This part joins a conveyor's rail carriage to its drive belt and to the arm that pulls a tray. 150 a year, dry indoor use.

Datum: centre of the carriage's mounting face. x points towards the rail, y along the travel away from home, z up.
- Carriage: 45.4 long, 27 high; four M3 threads on a 20 x 20 square, only 3.5 deep.
- Belt: 6 wide, from x = 3.5 to 9.5, its smooth back facing up at z = -25. A separate toothed jaw clamps it from below. Pull up to 60 N.
- Arm: 8 thick, must lie on the carriage's ground upper edge at z = 13.5; two M4 screws from above at x = -4.5, y = ±17.
- Rail beam: its face is at x = 13.
- Home switch: looks for steel at y = -17.5, z = -19.3; its face is at x = 6 and its range 2 mm.

With 60 N at the belt, stress is negligible; screws and fits decide the shape. It is a 46 x 38.5 mm block, milled in a vise from 6061-T6.

The thickness of 9 mm comes from the carriage: an M3 x 12 screw then enters it by 3 mm, short of the 3.5 mm bottom. The same 9 mm leaves 2.5 mm of metal on each side of the arm's M4 threads, which run down from the top.

At the foot a ledge 24 mm long and 8 mm high reaches 11 mm in over the belt's back as the upper jaw. That covers the whole belt and stays 2 mm off the beam. Two M3 threads from below take the lower jaw.

The carriage holes are 3.4 mm, so the car can settle until the arm lies on the ground edge before its screws are tightened. An M5 thread takes a steel cap screw, whose 5 mm head passes the home switch with 1 mm to spare.

The model, in CadQuery:

```python
"""Car. Axes as in the brief, but z = 0 is at the belt's back, 25 below the datum."""

from math import radians, tan
import cadquery as cq

RAIL_Z = 88.5
CAR_L = 46
CAR_T = 9
ARM_T = 8
CARRIAGE_12 = (27, 45.4, 13, 20, 3.5)  # width, length, height, hole pitch, hole depth
ARM_TOP = RAIL_Z + CARRIAGE_12[0] / 2 + ARM_T  # the arm lies on the carriage's ground edge
BELT_Z = 55
BELT_T = 2.4
PULLEY_R = 6.1
BELT_TOP, CLAMP_T, CLAMP_L, JAW_W = BELT_Z + PULLEY_R + BELT_T, 6, 24, 11
HOME_Z = 69.2
PITCH = {3: 0.5, 4: 0.7}
CLEARANCE = {3: 3.4}
CAR_H = ARM_TOP - ARM_T - BELT_TOP


def tap(m, depth):
    """A blind thread, with the tap drill's hole and point below it."""
    r = (m - PITCH[m]) / 2
    drilled = depth + 3 * PITCH[m]
    return (
        cq.Workplane("XZ")
        .polyline([(0, 0), (m / 2, 0), (m / 2, -depth), (r, -depth), (r, -drilled), (0, -drilled - r / tan(radians(59)))])
        .close()
        .revolve(360, (0, 0, 0), (0, 1, 0))
    )


result = (
    cq.Workplane("XY")
    .box(CAR_T, CAR_L, CAR_H, centered=(False, True, False))
    .translate((-CAR_T, 0, 0))
    .union(cq.Workplane("XY").box(JAW_W, CLAMP_L, 8, centered=(False, True, False)))  # upper jaw of the belt clamp
)

# Flag screw
back = cq.Workplane("YZ", origin=(-CAR_T, 0, 0))
result = result.cut(back.center(-17.5, HOME_Z - BELT_TOP).circle(5 / 2).extrude(CAR_T))

# Car screws
back = cq.Workplane("YZ", origin=(-CAR_T, 0, RAIL_Z - BELT_TOP))
result = result.cut(
    back.rarray(CARRIAGE_12[3], CARRIAGE_12[3], 2, 2).circle(CLEARANCE[3] / 2).extrude(CAR_T)
)

# Arm screws
arm_thread = tap(4, 16 - (ARM_T - 0.2) + 1.5)
for y in (-17, 17):
    result = result.cut(arm_thread.translate((-CAR_T / 2, y, CAR_H)))

# Clamp screws
clamp_thread = tap(3, 12 - CLAMP_T + 1.5).rotate((0, 0, 0), (1, 0, 0), 180)
for y in (-6, 6):
    result = result.cut(clamp_thread.translate((-CAR_T / 2, y, 0)))
```
